Depths are measured inwards from the connector's mouth, positions (x, y) from its axis, in mm.

- Holds the twelve pins of an M17 motor connector and forms the face that the cable plug enters.
- 1 mm pins: (0, 4.9), (±3.55, 3.3), (0, 0.3), (±4.55, -0.7), (±3.2, -3.3). 0.6 mm pins: (±1, -2.3), (±1, -4.3).
- Their collars, 2.1 and 1.5 across, lie from 8.3 to 9.56.
- The plug's sockets reach in to 7.0 round the large pins and 6.0 round the fine ones.
- Shell: bore 14.0, with a shoulder at 11.0.
- Behind it, a plastic retainer backs the collars at 9.6 and latches in the shell, which holds both when the plug is drawn. Its round spigot has a 12.9 bead; the two must never come apart.
- The retainer's front face has a 1.7 hole at (2.4, 1.0), down to 11.7, for the insert's gate. The retainer's own gate, at (-2.4, 1.0), leaves up to 0.5 standing on that face.
- Plugging and unplugging take about 40 N.
- 48 V between pins; flame-retardant.
- 20,000 a year.

Twelve insulated holes in one small face call for moulding. Flame-retardant PA6-GF30 is stiff and welds to a retainer of the same material.

The body is 13.94 mm across and stands on the shell's shoulder at 11.0. Each pin's collar sits in a pocket from 8.3 to 9.6 that the retainer closes, so pins are trapped and not pressed in. Wells take the plug's sockets, to 7.0 at the large pins and 6.0 at the fine ones.

At the rear a skirt of 12.5 mm bore receives the spigot. Its bead overlaps by 0.2 mm a side and melts under ultrasound over a length of 0.55 mm. That gives π x 12.5 x 0.55 = 21.6 mm² of weld, so 40 N is under 2 MPa. The skirt's mouth widens to 13.0 mm and catches the melt before it reaches the seat.

The gate stands on a pip inside the skirt, clear of shell and plug.

CAD program (CadQuery, mm):

```python
"""Contact insert."""

from math import radians, tan
import cadquery as cq

OUTER_DRAFT = 0.5
CORE_DRAFT = 2.0
CAST_R = 0.8
EDGE = 0.2
INSERT_SEAT = 11.0
POWER_PINS = {1: (3.55, 3.3), 2: (0, 4.9), 3: (-3.55, 3.3), 4: (0, 0.3), 5: (4.55, -0.7), 6: (3.2, -3.3), 7: (-4.55, -0.7), 8: (-3.2, -3.3)}
SIGNAL_PINS = {9: (1, -2.3), 10: (1, -4.3), 11: (-1, -2.3), 12: (-1, -4.3)}
INSERT_D, JOINT_DEPTH = 13.94, 9.6  # the pins' collars are shut in between insert and retainer
RETAINER_SPIGOT_D = 12.5
TRAP_D, TRAP_FLOOR = 13.0, 10.5  # the skirt's mouth takes the bead's melt and keeps it off the seat
GATE_D, GATE_ROOM_D, GATE_ROOM_DEPTH = 1.2, 1.7, 0.7  # a gate's vestige, 0.5 high at most, lies in a pocket of the other moulding
INSERT_GATE, RETAINER_GATE = (2.4, 1.0), (-2.4, 1.0)  # on the joint face, between the pins
UPPER_FACE = 1.0
LOWER_FACE = 2.4
FIELD_D = 12.4
FIELD_FOOT = 5.0
WELL_D, KIDNEY_W, WELL_FLOOR, SIGNAL_FLOOR, ARCH_R, ARCH_BLEND, DIVIDE_Y = 3.1, 2.8, 7.0, 6.0, 2.3, 2.5, 1.1
FIELD_TAB = (2.6, 1.5, 5.8)  # under the fine pins: half its width at root and foot, and how far below the axis it reaches
POWER_PIN = dict(tip=1.0, floor=WELL_FLOOR, collar=2.1, barrel=1.6, bore=0.95)  # for 0.5 mm2 in 19 strands, 0.9 across
SIGNAL_PIN = dict(tip=0.6, floor=SIGNAL_FLOOR, collar=1.5, barrel=1.1, bore=0.45)  # collar and crimp barrel
COLLAR_DEPTH = 8.3
PIN_PLAY = 0.08
PIN_GROUPS = ((POWER_PINS, POWER_PIN), (SIGNAL_PINS, SIGNAL_PIN))


def lean(length, angle):
    """How far a face with this draft moves aside over its length."""
    return length * tan(radians(angle))


def level(z):
    """A horizontal workplane at this height."""
    return cq.Workplane("XY", origin=(0, 0, z))


root, foot, deep = FIELD_TAB
body = (
    cq.Workplane("XZ")
    .polyline([(0, UPPER_FACE), (INSERT_D / 2 - lean(INSERT_SEAT - UPPER_FACE, OUTER_DRAFT), UPPER_FACE), (INSERT_D / 2, INSERT_SEAT - EDGE), (INSERT_D / 2 - EDGE, INSERT_SEAT),
               (TRAP_D / 2, INSERT_SEAT), (TRAP_D / 2, TRAP_FLOOR), (RETAINER_SPIGOT_D / 2, TRAP_FLOOR), (RETAINER_SPIGOT_D / 2, JOINT_DEPTH), (0, JOINT_DEPTH)])
    .close()
    .revolve(360, (0, 0, 0), (0, 1, 0))
)

# the lower field, under the arched dividing line
field_depth = LOWER_FACE - UPPER_FACE
band = cq.Workplane("XY", origin=(0, -FIELD_FOOT, UPPER_FACE)).box(2 * FIELD_D, FIELD_FOOT + DIVIDE_Y, field_depth, centered=(True, False, False))
arch = level(UPPER_FACE).center(*POWER_PINS[4]).circle(ARCH_R).extrude(field_depth)
tab = level(UPPER_FACE).polyline([(-root, -FIELD_FOOT), (-foot, -deep), (foot, -deep), (root, -FIELD_FOOT)]).close().extrude(field_depth)
field = (
    level(UPPER_FACE).circle(FIELD_D / 2).extrude(field_depth)
    .intersect(band)
    .union(arch)
    .edges("|Z")
    .filter(lambda e: abs(e.Center().y - DIVIDE_Y) < 0.01 and abs(e.Center().x) < ARCH_R)
    .fillet(ARCH_BLEND)
    .union(tab)
    .edges("|Z")
    .filter(lambda e: e.Center().y < 0.01 - FIELD_FOOT)
    .fillet(CAST_R)
)
body = body.cut(field)

signal_well = (
    level(UPPER_FACE)
    .polyline([(-0.9, -0.9), (-2.6, -2.3), (-2.2, -4.6), (-1.5, -5.2), (1.5, -5.2), (2.2, -4.6), (2.6, -2.3), (0.9, -0.9)])
    .close()
    .extrude(SIGNAL_FLOOR - UPPER_FACE, taper=1)
)
body = body.cut(signal_well)

well_depth = WELL_FLOOR - UPPER_FACE
wells = level(UPPER_FACE).pushPoints([POWER_PINS[n] for n in (1, 3, 4)]).circle(WELL_D / 2).extrude(well_depth, taper=1)
body = body.cut(wells)
for a, b in ((5, 6), (7, 8)):
    middle = tuple((p + q) / 2 * 1.05 for p, q in zip(POWER_PINS[a], POWER_PINS[b]))
    kidney = (
        level(UPPER_FACE)
        .moveTo(*POWER_PINS[a])
        .threePointArc(middle, POWER_PINS[b])
        .offset2D(KIDNEY_W / 2)
        .extrude(well_depth, taper=1)
    )
    body = body.cut(kidney)
shield = (
    cq.Sketch()
    .polygon([(0, 2.9), (2.9, 5.5), (0, 6.4), (-2.9, 5.5), (0, 2.9)])
    .vertices("<X or >X").fillet(0.25).reset()
    .vertices("<Y").fillet(1.3).reset()
    .vertices(">Y").fillet(6).reset()
)
body = body.cut(level(UPPER_FACE).placeSketch(shield).extrude(well_depth, taper=1))

for places, pin in PIN_GROUPS:
    points = list(places.values())
    tips = level(pin["floor"]).pushPoints(points).circle((pin["tip"] + PIN_PLAY) / 2).extrude(COLLAR_DEPTH - pin["floor"])
    collars = level(COLLAR_DEPTH).pushPoints(points).circle((pin["collar"] + PIN_PLAY) / 2).extrude(JOINT_DEPTH - COLLAR_DEPTH)
    body = body.cut(tips).cut(collars)

# the gate's pip, flush with the skirt
pip_height = INSERT_SEAT - JOINT_DEPTH
pip = level(JOINT_DEPTH).center(*INSERT_GATE).circle(GATE_D / 2 + lean(pip_height, CORE_DRAFT)).extrude(pip_height, taper=CORE_DRAFT)
gate_room = level(JOINT_DEPTH).center(*RETAINER_GATE).circle(GATE_ROOM_D / 2).extrude(-GATE_ROOM_DEPTH)
body = body.union(pip).cut(gate_room)

result = body
```
